An ironworker's section shear has its fixed blade in an opening of the 50 mm front frame plate. A cover on the plate's front face holds it there. Datum: the blade's centre.
- Opening: 142 x 232 mm, its centre 1 mm left of and 1 mm above the datum. Its edges take the cutting force.
- Behind the cover: a 25 mm spacer, then the 25 mm blade, tapped M12 at ±53 across and ±45 up.
- Frame plate: M12 threads at ±90 across and ±30 up.
- Bars and channels enter through the cover; the blade's openings lie within 66 x 166 mm. The one for 45 mm square bar has its centre 55 mm below the datum.
- Thrust toward the operator: allow 83 kN, a tenth of 2,300 mm² x 360 N/mm²; to be tested.
- Room: 107 mm to the right, 140 mm to the left, and 40 mm forward with screw heads, to the section hold-down, which is held by four M20 screws.
- Blades are changed from the front. 300 covers a year.

The frame's opening carries the cut itself, so the cover only has to resist the blade's push toward the operator and let stock through. A flat S355 plate, 210 x 260 x 15 mm, does that. It is laser cut, then the screw holes are drilled.

It overlaps the opening by at least 33 mm at the sides, where the frame screws sit, and by 13 mm at the top. On the right it stops 2 mm short of the room limit.

There are two sets of M12 clearance holes. The inner four draw blade and spacer against the cover, and the outer four hold it to the frame. With the section hold-down taken off and the outer four undone, the whole pack comes out forward. The outer four share a centred thrust, 83 / 4 = 21 kN each. A 45 mm square bar pushes with 2,025 x 360 / 10 = 73 kN, but 55 mm below the centre. Levered about the upper two, the lower two then take up to 73 x 85 / 60 / 2 = 52 kN each. An M12 screw of class 12.9 bears 82 kN, so they hold.

The window is 74 x 174 mm, 4 mm larger on every side than the blade's openings, so stock is guided by the blade and doesn't catch on the cover.

CAD program (CadQuery, mm):

```python
"""Blade cover."""

import cadquery as cq

SIDES = (-1, 1)  # left and right, or down and up
METRIC = {4: (0.7, 4.5, 7, 3, 8), 5: (0.8, 5.5, 8.5, 4, 10), 6: (1, 6.6, 10, 5, 11), 8: (1.25, 9, 13, 6, 15), 10: (1.5, 11, 16, 8, 18),
          12: (1.75, 13.5, 18, 10, 20), 16: (2, 17.5, 24, 14, 26), 20: (2.5, 22, 30, 17, 33)}
SECTION_H = 230
SECTION_R = 55
BLADE_COVER_T = 15
SECTION_BLADE_BOLTS, BLADE_COVER_BOLTS = ([(a * x, b * z) for a in SIDES for b in SIDES] for x, z in ((53, 45), (90, 30)))


def oblong(width, height, radius):
    """A plate in x and z with rounded corners, from y = 0 to the front."""
    return cq.Workplane("XZ").rect(width, height).extrude(BLADE_COVER_T).edges("|Y").fillet(radius)


STOCK_WAY = oblong(2 * 37, 2 * 87, 10)

u, v = BLADE_COVER_BOLTS[-1][0] + 15, SECTION_H / 2 + 15
cover = oblong(2 * u, 2 * v, SECTION_R).cut(STOCK_WAY)
bolt_holes = (
    cq.Workplane("XZ")
    .pushPoints(SECTION_BLADE_BOLTS + BLADE_COVER_BOLTS)
    .circle(METRIC[12][1] / 2)
    .extrude(BLADE_COVER_T)
)

result = cover.cut(bolt_holes)
```
